- Hangs a net launcher's rail under a drone's belly.
- Datum: belly z 0; the rail's flat side x 0, inboard negative; y fore and aft.
- Rail: two M4 bolts at y ±38, z -59.5.
- Belly: three M4 screws at x -12.5, y -36, 0 and 36. They also draw up a bar, 16 wide, 10 high and 104 long, centred there with its top at z -2. It has an M4 thread in each end.
- Cross bars tie it to the opposite side by M3 screws along y, at x -12, z -84.5, front and rear.
- Load: 670 N of recoil to the rear, at x 11, z -135.5.
- Free room: 50 mm inboard, and down to z -105, where the launcher's cradle begins.
- Rain; light weight counts.
- 200 a year.

The recoil makes 670 N x 135.5 mm = 91 N m at the belly. A plain angle would put that through one bend and open it, so the load should stay in the plane of the sheet.

I cut one blank of 2 mm 5052, which folds well at a 2 mm radius, and give it a web with a wing at the front and rear. The web takes the shear. The wings stand 108 mm apart and are screwed to the bar's ends, so they take the moment as about 850 N up and down. On a 4 mm screw in 2 mm sheet that is some 106 MPa of bearing pressure. The folded tab at the top, 22 mm deep, mainly carries the shear into the belly.

The wings are 39 mm wide at the top and taper to 20 mm, as the moment falls lower down. They stop 1 mm short of the belly, so the tab seats first. Windows in web and wings leave a truss and save weight; the laser cuts them with the outline. It is alike at both ends, so one piece serves both sides.

CAD program (CadQuery, mm):

```python
"""Hanger. A truss of bent sheet, alike at both ends. The origin is on its outer face, at the belly."""

import math

import cadquery as cq

BELLY = 513.5  # underside of the lower plate
SHEET_T, BEND_R = 2, 2
HANGER_X, HANGER_Y, HANGER_L, HANGER_H, HANGER_TAB = 103, -238, 108, 96, 22
HANGER_STRIP, HANGER_STRIP_X = (16, HANGER_L - 2 * SHEET_T, 10), -12.5  # lies under the tab; both wings are screwed to its ends
HANGER_STRIP_Z = -SHEET_T - HANGER_STRIP[2] / 2
HANGER_PITCH = 36
HANGER_SCREWS = [(HANGER_STRIP_X, k * HANGER_PITCH) for k in (-1, 0, 1)]
HANGER_WING, HANGER_WING_GAP = (39, 20), 1  # width of the front and rear flanges, above and below; their room under the belly
BAR_Z = 429
BAR_SCREW_X = 91
LAUNCHER = (114, -272, 378)
RAIL_BOLTS = [(-4, 76), (72, 76)]
CLEAR = {3: 3.4, 4: 4.5}  # clearance holes
SIDES = (1, -1)


def bend_between(workplane, corner, u, v):
    """The section of a square bend in sheet: its outer corner, and the ways (1 or -1) in which its legs leave."""
    size = SHEET_T + BEND_R
    c = math.sqrt(0.5)
    return (
        workplane.center(corner[0] + u * size, corner[1] + v * size)
        .moveTo(-u * size, 0)
        .threePointArc((-u * size * c, -v * size * c), (0, -v * size))
        .lineTo(0, -v * BEND_R)
        .threePointArc((-u * BEND_R * c, -v * BEND_R * c), (-u * BEND_R, 0))
        .close()
    )


BEND = SHEET_T + BEND_R  # from a bend's outer corner to its flats
HANGER_WING_SHAPE = [(-BEND, -HANGER_H), (-HANGER_WING[1], -HANGER_H), (-HANGER_WING[1], -76), (-HANGER_WING[0], -HANGER_WING_GAP),
                     (-2 * BEND, -HANGER_WING_GAP), (-BEND, -BEND - 1)]  # x, z
HANGER_WING_ROUNDS = [(1, 3), (3, 3), (4, 2)]  # corner of the shape, radius
HANGER_WING_WINDOW = [(-11, -13), (-27.5, -13), (-14.5, -66), (-11, -66)]
HANGER_WINDOWS = [[(-42, -14), (-6, -14), (-36, -50), (-42, -50)], [(42, -14), (6, -14), (36, -50), (42, -50)], [(0, -22), (22, -50), (-22, -50)], [(-40, -70), (40, -70), (40, -86), (-40, -86)]]  # y, z
HANGER_BOLTS = [(LAUNCHER[1] + y - HANGER_Y, LAUNCHER[2] + z - BELLY) for y, z in RAIL_BOLTS]

half = HANGER_L / 2

# both wings, as one block that is then emptied between them
wings = cq.Workplane("XZ").polyline(HANGER_WING_SHAPE).close().extrude(half, both=True)
for i, r in HANGER_WING_ROUNDS:
    x, z = HANGER_WING_SHAPE[i]
    wings = wings.edges("|Y").edges(cq.selectors.NearestToPointSelector((x, 0, z))).fillet(r)
wing_window = (
    cq.Workplane("XZ")
    .polyline(HANGER_WING_WINDOW)
    .close()
    .extrude(half, both=True)
    .edges("|Y and >Z")
    .fillet(2)
    .edges("|Y and <Z")
    .fillet(1.5)
)
wings = wings.cut(wing_window).cut(cq.Workplane("XY").box(3 * HANGER_H, HANGER_L - 2 * SHEET_T, 3 * HANGER_H))

# plate, tab and bends
hanger = cq.Workplane("XY", origin=(-SHEET_T / 2, 0, -HANGER_H)).box(
    SHEET_T, HANGER_L - 2 * BEND, HANGER_H - BEND, centered=(True, True, False)
)
for s in SIDES:
    level = cq.Workplane("XY", origin=(0, 0, -HANGER_H))
    hanger = hanger.union(bend_between(level, (0, s * half), -1, -s).extrude(HANGER_H - BEND - 1))
hanger = hanger.union(bend_between(cq.Workplane("XZ"), (0, 0), -1, -1).extrude(half - BEND - 4, both=True))
tab = (
    cq.Workplane("XY")
    .center(-(BEND + HANGER_TAB) / 2, 0)
    .rect(HANGER_TAB - BEND, 2 * (half - BEND - 4))
    .extrude(-SHEET_T)
    .edges("|Z and <X")
    .fillet(3)
)
hanger = hanger.union(tab).union(wings)

# holes through both wings
hanger = hanger.cut(
    cq.Workplane("XZ").center(BAR_SCREW_X - HANGER_X, BAR_Z - BELLY).circle(CLEAR[3] / 2).extrude(half, both=True)
)
hanger = hanger.cut(
    cq.Workplane("XZ").center(HANGER_STRIP_X, HANGER_STRIP_Z).circle(CLEAR[4] / 2).extrude(half, both=True)
)

# windows and holes in the plate and the tab
for window in HANGER_WINDOWS:
    hanger = hanger.cut(cq.Workplane("YZ").polyline(window).close().extrude(-SHEET_T).edges("|X").fillet(2))
hanger = hanger.cut(cq.Workplane("YZ").pushPoints(HANGER_BOLTS).circle(CLEAR[4] / 2).extrude(-SHEET_T))
hanger = hanger.cut(cq.Workplane("XY").pushPoints(HANGER_SCREWS).circle(CLEAR[4] / 2).extrude(-SHEET_T))

result = hanger
```
